- A soft covering for the sloping lid on top of a robot's turret, against knocks and scratches.
- Lid: painted aluminium, flat, 96 wide and 54 long. Datum is the middle of its front edge.
- Four countersunk M4 screws hold the lid, at 29 to each side, 7 and 47 back. Their heads are 9 mm across, and they must come out with the covering in place.
- No load but hands, tools and the odd bump.
- Outdoors: sun, rain, oil, warmth near a fire, hosing down.
- It has to stay on without loosening at its edges.
- Ten a year.

Sun, oil and warmth point to chloroprene. A flat piece of 3 mm sheet is enough for bumps, cut to its outline and glued to the lid.

The screws decide the outline. A plain rectangle would cover them, or would have to shrink to the strip between them. So the pad is a broad cross: 46 mm wide over its full length, from 4 to 50 mm back, and 72 mm wide between 13 and 41. Each notched corner passes a screw head by 1.5 mm, so a key reaches it.

Its edges stay 4 mm inside the lid's front and rear edges and 12 mm inside its sides, where less catches them. The four corners at the sides have a radius of 3.

The model, in CadQuery:

```python
"""Column pad."""

import cadquery as cq

result = (
    cq.Workplane("XY")
    .polyline([
        (-23, 4), (23, 4), (23, 13), (36, 13), (36, 41), (23, 41),
        (23, 50), (-23, 50), (-23, 41), (-36, 41), (-36, 13), (-23, 13),
    ])
    .close()
    .extrude(3)
    .edges("|Z and (<X or >X)")
    .fillet(3)
)
```
